- Keeps a live zero-setting lever off the frame of a panel meter, and is the pivot on which that lever turns.
- Datum: the outer face of a metal bridge, 5 mm wide, with an M2 screw standing from its middle.
- Lever: 0.2 mm thick, with a 3.3 mm hole. A 1.4 mm wide tab bends down beside the bridge, its inner face 4.5 mm from the screw's axis.
- The lever must turn at least 30 degrees each way, yet never come within 0.5 mm of the bridge.
- A spring washer above the lever needs 0.4 mm. Over it lie a nylon washer with a 2.2 mm bore and a lock nut, which clamp with up to 50 N and must not pinch the lever.
- The bush must not turn with the lever.
- Wires are soldered to the lever once it is fitted.
- 400,000 a year.

Soldering close by rules out a plastic that softens near 100 °C, so the bush is moulded in PA6.

A flange 0.6 mm thick and 7.2 mm long covers the bridge and lifts the lever clear. Along one side a wall 0.6 mm thick drops 0.8 mm past the bridge's edge. It does two jobs. It keys the bush against turning, and it stops the tab's corner at about 37 degrees either way, with 0.6 mm of nylon still between tab and metal.

The spigot is 3.1 mm across, 0.1 mm a side inside the lever. Its height of 0.6 mm is the lever's 0.2 plus the spring washer's 0.4, so the nylon washer and nut seat on the spigot and the lever stays free to turn. At 50 N the spigot's end carries 50/3.75 = 13 MPa. The bore is 2.1 mm for the M2 screw.

The model, in FreeCAD:

```python
"""Insulating bush. The lever turns on its spigot, and the lock nut seats on that. One edge keys it on the bridge and stops the lever's tab.

z = 0 is the face that the lever lies on, 0.6 mm above the bridge's outer face."""

import FreeCAD as App
import Part
from FreeCAD import Vector

CEMENT = 0.05  # a side
FRAME_W = 5
BUSH_W, BUSH_T, BUSH_KEY, BUSH_D, BUSH_L, BUSH_BORE = 7.2, 0.6, 0.8, 3.1, 0.6, 2.1
BUSH_EDGE = FRAME_W / 2 + CEMENT + BUSH_T


def rounded_box(width, depth, height, corner):
    box = Part.makeBox(width, depth, height, corner)
    upright = [e for e in box.Edges if e.BoundBox.ZLength > height / 2]
    return box.makeFillet(BUSH_T / 3, upright)


plate = rounded_box(
    BUSH_W, BUSH_EDGE + FRAME_W / 2, BUSH_T, Vector(-BUSH_W / 2, -FRAME_W / 2, -BUSH_T)
)
key = rounded_box(
    BUSH_W,
    BUSH_T,
    BUSH_T + BUSH_KEY,
    Vector(-BUSH_W / 2, BUSH_EDGE - BUSH_T, -BUSH_T - BUSH_KEY),
)
spigot = Part.makeCylinder(BUSH_D / 2, BUSH_L)
bore = Part.makeCylinder(BUSH_BORE / 2, BUSH_L + BUSH_T + 2, Vector(0, 0, -BUSH_T - 1))

bush = plate.fuse(key).fuse(spigot).cut(bore).removeSplitter()

result = bush
Part.show(result)
```
